- Datum: the ankle axis, x forward, y up. Depth runs inward from the ankle shaft's flange, on the outer side of the right foot.
- Job: carry a user's shoe and join it to a walking trainer's leg.
- Shaft flange: 44 mm across, 9.8 mm spigot, four M5 threads on a 32 mm circle.
- Stop: an 8 mm pin on the leg, 40 mm above the axis, reaches 6 mm in. It must end the swing at 30° each way.
- Spring strut: pulls and pushes on an M6 post at (96, 10).
- Shoe: sole 80 mm below the axis, up to 95 mm wide.
- Three pairs of straps, M4 screws at x = -38, 86 and 168, y = -61, on both sides of the shoe.
- Load: 1,000 N down at x = 50, 62 mm in.
- The machine's middle is 170 mm in at the narrowest hip setting.
- 100 a year.

The leg is on the outer side only, so the carrier is a sole with one tall upright there and a low rim inside. Both come from one piece of 6 mm 5052-H32, laser-cut, bent twice at 8 mm inside radius and anodised. This alloy bends without cracking, and no weld sits in the corner that carries the load.

The sole is 250 mm long, with 112 mm between its walls. The inner rim stands 32 mm above it, just enough for the strap screws.

A curved slot 8.6 mm wide takes the stop pin. The upright reaches forward as a lever for the strut. The 1,000 N acts 59 mm from the upright's middle, so 59 N m. Beside the window, 122 mm of plate is left: a modulus of 732 mm³ and about 81 MPa on average, under a yield of about 190.

At the shaft's flange that average doesn't hold. All 59 N m passes into the flange, and over the brief's 44 mm the modulus is only 264 mm³: about 223 MPa, 33 over the yield. So the ankle shaft's designer is asked for a flange 70 mm across, with the same spigot and threads. It gives 420 mm³ and about 140 MPa, and clears the stop pin by 1 mm. The carrier has room for it: the slot begins 35.7 mm from the axis, and the window lies further out. On a 44 mm flange the carrier must not bear a user.

The model, in FreeCAD:

```python
"""Right foot carrier: x forward and y up from the ankle axis, z outward. The shaft's flange lies on the face at z = 194, so the depth is 194 - z."""

import math
import FreeCAD as App
import Part
from FreeCAD import Vector

CLEAR = {3: 3.4, 4: 4.5, 5: 5.5, 6: 6.6, 8: 9, 10: 11}
ANKLE_SWING = 30
SLIDER_Z = 200
SLEEVE_BACK = 6
CUFF_Z = SLIDER_Z - SLEEVE_BACK
AXLE_PCD = 32
AXLE_PILOT = 10
ANKLE_PIN_R = 40
ANKLE_PIN_D = 8
CARRIER_T, CARRIER_R = 6, 8
SOLE_Y, SOLE_HEEL, SOLE_TOE, SOLE_IN, SOLE_RIM = -80, -60, 190, 70, -48
FOOT_STRAPS = [(-38, -61, 22), (86, -61, -42), (168, -61, 0)]  # heel, instep and toes: the screw that each swivels on, and its lean to the rear
STRUT_FOOT = (96, 10)


def polar(radius, degrees):
    return Vector(radius * math.cos(math.radians(degrees)), radius * math.sin(math.radians(degrees)), 0)


def circle_of(diameter, count, start=0):
    return [polar(diameter / 2, start + 360 * k / count) for k in range(count)]


def rounded(corners, radii):
    """A polygon with its corners rounded; a radius of 0 leaves a corner sharp."""
    bends = []
    for k, (corner, radius) in enumerate(zip(corners, radii)):
        before = (corners[k - 1] - corner).normalize()
        after = (corners[(k + 1) % len(corners)] - corner).normalize()
        angle = before.getAngle(after) / 2
        back = radius / math.tan(angle)
        middle = corner + (before + after).normalize() * (radius / math.sin(angle) - radius)
        bends.append((corner + before * back, middle, corner + after * back))
    edges = []
    for k, (start, middle, end) in enumerate(bends):
        edges.append(Part.LineSegment(bends[k - 1][2], start).toShape())
        if radii[k] > 0:
            edges.append(Part.Arc(start, middle, end).toShape())
    return Part.Face(Part.Wire(edges))


def arc_slot(radius, start, size, width):
    """A slot along an arc about the origin, with round ends."""
    end, r = start + size, width / 2
    inner, outer = radius - r, radius + r
    return Part.Face(Part.Wire([
        Part.Arc(polar(outer, start), polar(outer, start + size / 2), polar(outer, end)).toShape(),
        Part.Arc(polar(outer, end), polar(radius, end) + polar(r, end + 90), polar(inner, end)).toShape(),
        Part.Arc(polar(inner, end), polar(inner, start + size / 2), polar(inner, start)).toShape(),
        Part.Arc(polar(inner, start), polar(radius, start) + polar(r, start - 90), polar(outer, start)).toShape(),
    ]))


x, y = STRUT_FOOT
upright = [(SOLE_HEEL, -200), (SOLE_TOE, -200), (SOLE_TOE, SOLE_RIM), (x + 14, SOLE_RIM), (x + 14, y + 14), (52, y + 20), (28, 55), (-28, 55),
           (-42, 20), (-42, SOLE_RIM), (SOLE_HEEL, SOLE_RIM)]

# the section of the bent sheet, inside first
section = [(SOLE_RIM, SOLE_IN + CARRIER_T), (SOLE_Y, SOLE_IN + CARRIER_T), (SOLE_Y, CUFF_Z - CARRIER_T), (60, CUFF_Z - CARRIER_T),
           (60, CUFF_Z), (SOLE_Y - CARRIER_T, CUFF_Z), (SOLE_Y - CARRIER_T, SOLE_IN), (SOLE_RIM, SOLE_IN)]
outer_r = CARRIER_R + CARRIER_T
sheet = rounded([Vector(SOLE_HEEL, a, b) for a, b in section], [0, CARRIER_R, CARRIER_R, 0, 0, outer_r, outer_r, 0])
carrier = sheet.extrude(Vector(SOLE_TOE - SOLE_HEEL, 0, 0))

outline = rounded([Vector(a, b, 0) for a, b in upright], [1, 1, 6, 8, 12, 20, 20, 20, 30, 6, 6])
carrier = carrier.common(outline.extrude(Vector(0, 0, CUFF_Z)))

cuts = [Part.makeCylinder(4 / 2, CUFF_Z, Vector(a, b, 0)) for a, b, _ in FOOT_STRAPS]

base = Vector(0, 0, CUFF_Z - CARRIER_T)
up = Vector(0, 0, CARRIER_T)
slot = arc_slot(ANKLE_PIN_R, 90 - ANKLE_SWING + 0.4, 2 * ANKLE_SWING - 0.8, ANKLE_PIN_D + 0.6)  # its ends stop the ankle
cuts.append(slot.extrude(up).translated(base))
cuts.append(Part.makeCylinder(AXLE_PILOT / 2, CARRIER_T, base))
for points, hole in ((circle_of(AXLE_PCD, 4, 45), CLEAR[5]), ([Vector(x, y, 0)], CLEAR[6])):
    for point in points:
        cuts.append(Part.makeCylinder(hole / 2, CARRIER_T, base + point))
window = rounded([Vector(58 + a * 30 / 2, -18 + b * 36 / 2, 0) for a, b in ((-1, -1), (1, -1), (1, 1), (-1, 1))], [6] * 4)
cuts.append(window.extrude(up).translated(base))

result = carrier.cut(cuts).removeSplitter()
Part.show(result)
```
